- One of two upright members, 76 mm either side of a survey drone's centreline, that join legs, batteries and wing to the fuselage. 240 a year.
- Datum: x forward, z up, in mm.
- Frames 2 thick begin at x -165, 172 and 500, slotted from below up to z 16, 16 and -20.
- Tabs 20 x 2: undersides at z -48 (x 200, 263, 330, 425), z 36 (x -130, 0, 130) and z 69 (x -121). Upright tabs: x 203 and 411, middle z -29.
- Leg beam: tenons 14 x 8 at x 232 and 294, middle z -52.
- Legs: 28 wide and 8 thick, they pass under this member at x 249 to 277, with their tops at z -56.
- Wing sleeves: 28 across at (23.9, 63), 14 at (-106.1, 59.5).
- Leads cross it through its windows: the wing's signals near (-58, 64), others between x -80 and 80, z -12 and 8.
- Two 20 wide battery straps loop round its upper edge at x 252 and 362, with that edge at z 15; 50 N each.
- Landing on one leg: 480 N up at its foot, 36 ahead of the beam's middle and 197 from the centreline. Flight: 370 N through the sleeves.
- Skin at this member: z -43 and 67 at x -178, -69 at x 263, -43 at x 512.

Everything heavy meets here, so I make it one flat plate, 690 mm long, rather than several joined brackets. Laser-cut phenolic laminate, 2 mm thick, gives all the slots in one cut and in true position.

The frames drop in from above, so their half laps open upward. Slots have 0.2 mm of play for glue.

The landing load sits 36 mm ahead of the beam's middle and 121 mm outside the near plate. The beam levers on both plates, 152 mm apart, so the near one takes 480 x (197 + 76) / 152 = 862 N up, and the far one is pulled down with 382 N. With tenons 62 mm apart, the near plate's front one pushes with up to 431 + 480 x 36 / 62 = 710 N, or 25 MPa on 14 x 2 mm; the laminate bears over 100. The lower edge drops to z -64 under each tenon, which leaves 7.9 mm of plate to close the slot.

Behind the packs the plate rises to z 88, 11 mm above the main sleeve's hole. Ahead of x 230 it stops at z 15, and windows below z 0 leave a 15 mm bar for the straps.

Seven windows with 12 mm corners save about 55 g a plate.

The model, in CadQuery:

```python
"""Longeron, drawn flat: x is forward, y is the brief's z, and z runs through the plate's thickness."""

import cadquery as cq

SLOT_PLAY = 0.2  # tabs and half laps
PLATE = 2
DATUM = cq.Location((0, 0, 257), (0, 1, 0), 1.05)
WING_EDGE_X = -180
WING_Z = 311
LEG_X = 263
LEG_BEAM = (34, 8)
BEAM_TENON = 14
BEAM_TENONS = (-31, 31)
KEEL_Z = -64
RECEIVER_X = -121
NOSE_FRAME = 500
FRONT_FRAME = 172
REAR_FRAME = -165
HALF_LAP_Z = {NOSE_FRAME: -20, FRONT_FRAME: 16, REAR_FRAME: 16}
TAB = 20
KEEL = [(-70, -54), (-52, KEEL_Z), (-20, KEEL_Z), (-16, -54)]  # under a tenon of the leg beam, from the legs' middle
LONGERON = [(-178, -38), (-100, -54), *[(LEG_X + x, z) for x, z in KEEL], *[(LEG_X - x, z) for x, z in KEEL[::-1]], (450, -54), (512, -38), (512, 15), (230, 15), (90, 88), (-60, 88), (-140, 77), (-178, 55)]
LONGERON_WINDOWS = [(-85, -6, 110, 52), (40, -6, 100, 52), (132, -6, 50, 52), (-50, 62, 60, 26), (262, -15, 70, 30), (355, -15, 80, 30), (455, -15, 50, 30)]
FLOOR_Z, FLOOR_TABS, DECK_Z, DECK_TABS, RECEIVER_PLATE_Z = -48, (200, 263, 330, 425), 36, (-130, 0, 130), 69
BATTERY = (205, 68, 92)
BATTERY_X = 307
STOP_HEIGHT = 34
MAIN_JOINER = {"x": 205, "z": 8.5, "sleeve": 28}
REAR_JOINER = {"x": 75, "z": 7.4, "sleeve": 14}


def spot(place, *point):
    return (place * cq.Location(point)).toTuple()[0]


def joiner_centre(joiner):
    """Where a joiner's axis crosses the middle of the fuselage, about the datum."""
    return spot(DATUM.inverse, WING_EDGE_X + joiner["x"], 0, WING_Z + joiner["z"])


def battery_stops():
    return [BATTERY_X - BATTERY[0] / 2 - 0.5 - PLATE, BATTERY_X + BATTERY[0] / 2 + 0.5]


longeron = cq.Workplane("XY").polyline(LONGERON).close().extrude(PLATE)

for x, z, length, height in LONGERON_WINDOWS:
    window = cq.Workplane("XY").center(x, z).rect(length, height).extrude(PLATE).edges("|Z").fillet(12)
    longeron = longeron.cut(window)

half_laps = (
    cq.Workplane("XY")
    .pushPoints([(x + PLATE / 2, z + 150 / 2) for x, z in HALF_LAP_Z.items()])
    .rect(PLATE + SLOT_PLAY, 150)
    .extrude(PLATE)
)
tab_slots = (
    cq.Workplane("XY")
    .pushPoints([(x, z + PLATE / 2) for xs, z in ((FLOOR_TABS, FLOOR_Z), (DECK_TABS, DECK_Z), ([RECEIVER_X], RECEIVER_PLATE_Z)) for x in xs])
    .rect(TAB + SLOT_PLAY, PLATE + SLOT_PLAY)
    .extrude(PLATE)
)
stop_slots = (
    cq.Workplane("XY")
    .pushPoints([(x + PLATE / 2, FLOOR_Z + PLATE + STOP_HEIGHT / 2) for x in battery_stops()])
    .rect(PLATE + SLOT_PLAY, TAB + SLOT_PLAY)
    .extrude(PLATE)
)
beam_slots = (
    cq.Workplane("XY")
    .pushPoints([(LEG_X + x, FLOOR_Z - LEG_BEAM[1] / 2) for x in BEAM_TENONS])
    .rect(BEAM_TENON + SLOT_PLAY, LEG_BEAM[1] + SLOT_PLAY)
    .extrude(PLATE)
)
longeron = longeron.cut(half_laps).cut(tab_slots).cut(stop_slots).cut(beam_slots)

for joiner in (MAIN_JOINER, REAR_JOINER):
    x, _, z = joiner_centre(joiner)
    longeron = longeron.cut(cq.Workplane("XY").center(x, z).circle((joiner["sleeve"] + SLOT_PLAY) / 2).extrude(PLATE))

result = longeron
```
